A small air cylinder has a piston in two halves, with a ring magnet between them for its position switches. This is the half toward the rod; 20,000 are needed a year.

- Rod: 6.47 mm stem, with a shoulder 8.8 mm across that bears on this half's front face. A nut clamps the stack at 2.5 kN.
- Bore of the cylinder: 25 mm; metal must not touch it.
- Seal: standard 25 x 19 x 3.25 mm U-cup, lips forward, stretched on.
- Magnet: 20 x 12 x 2 mm, centred by this half, with 0.1 mm of end play.
- Other half: a cup 20.2 mm across and 2 mm deep faces this one. Its floor takes the clamp force and has a 1 mm chamfer at the stem. A 6.5 x 1 mm O-ring seals the stem there.
- Guide ring: acetal, 22 to 24.96 mm across and 3 mm long, round the outside of that cup. It guides the piston in the bore; this half keeps it from sliding off forward, with 0.1 mm of end play.
- A soft ring, 18 to 21.8 mm across, stops the front face; a metal face around it takes overloads.

The clamp force lands on a small shoulder: 2,500 N on 23.4 mm² is 107 MPa. Plain 6061-T6 carries that, and doesn't disturb the magnet's field. The hub, bore and groove are turned from bar in one chucking, so they run true to each other.

From the front there is a 23 mm flange, 1 mm thick, which meets the stops and shields the seal's lips. Then comes the seal's groove, 19 mm across and 3.5 mm wide, and a 24.5 mm land that backs the seal and stays 0.25 mm off the bore.

The hub is 11.8 mm across and 2.1 mm long. That is 0.1 mm more than the magnet and the cup's depth, so the nut clamps hub to floor and never the brittle magnet. A 1 mm chamfer in the hub's bore makes a V with the other half's. Its area is about 1 mm² against the O-ring's 0.79 mm², so the O-ring is pressed onto the stem with room to spread.

The part in OpenSCAD (millimetres):

```openscad
// Piston half. The front half, whose hub carries the magnet.

$fn = 96;
eps = 0.01;

BREAK = 0.2;
FLANGE_D = 23;
FLANGE_L = 1;
GROOVE_D = 19;  // the groove of a standard 25 x 19 x 3.25 pneumatic U-cup
GROOVE_W = 3.5;
LAND_D = 24.5;
LAND_L = 0.8;
VEE = 1;
MAGNET_BORE = 12;
MAGNET_L = 2;
MAGNET_PLAY = 0.2;
END_PLAY = 0.1;  // of magnet and guide ring, so that the nut clamps the hub alone
STEM_FIT_D = 6.5;
HEEL_Z = FLANGE_L + GROOVE_W;
DISC_L = HEEL_Z + LAND_L;
HUB_D = MAGNET_BORE - MAGNET_PLAY;
HALF_L = DISC_L + MAGNET_L + END_PLAY;

// What both piston halves share: flange, seal groove and land.
module piston_disc() {
    cylinder(d = FLANGE_D, h = FLANGE_L);
    cylinder(d = GROOVE_D, h = DISC_L);
    translate([0, 0, HEEL_Z])
        cylinder(d = LAND_D, h = LAND_L);
}

module hub() {
    translate([0, 0, HEEL_Z])
        hull() {
            cylinder(d = HUB_D, h = HALF_L - HEEL_Z - BREAK);
            cylinder(d = HUB_D - 2 * BREAK, h = HALF_L - HEEL_Z);
        }
}

// Bore for the stem, chamfered at both ends.
module stem_bore() {
    r = STEM_FIT_D / 2;
    rotate_extrude()
        polygon([
            [0, -eps],
            [r + BREAK + eps, -eps],
            [r, BREAK],
            [r, HALF_L - VEE],
            [r + VEE + eps, HALF_L + eps],  // the two halves' chamfers squeeze the O-ring onto the stem
            [0, HALF_L + eps]
        ]);
}

difference() {
    union() {
        piston_disc();
        hub();
    }
    stem_bore();
}
```
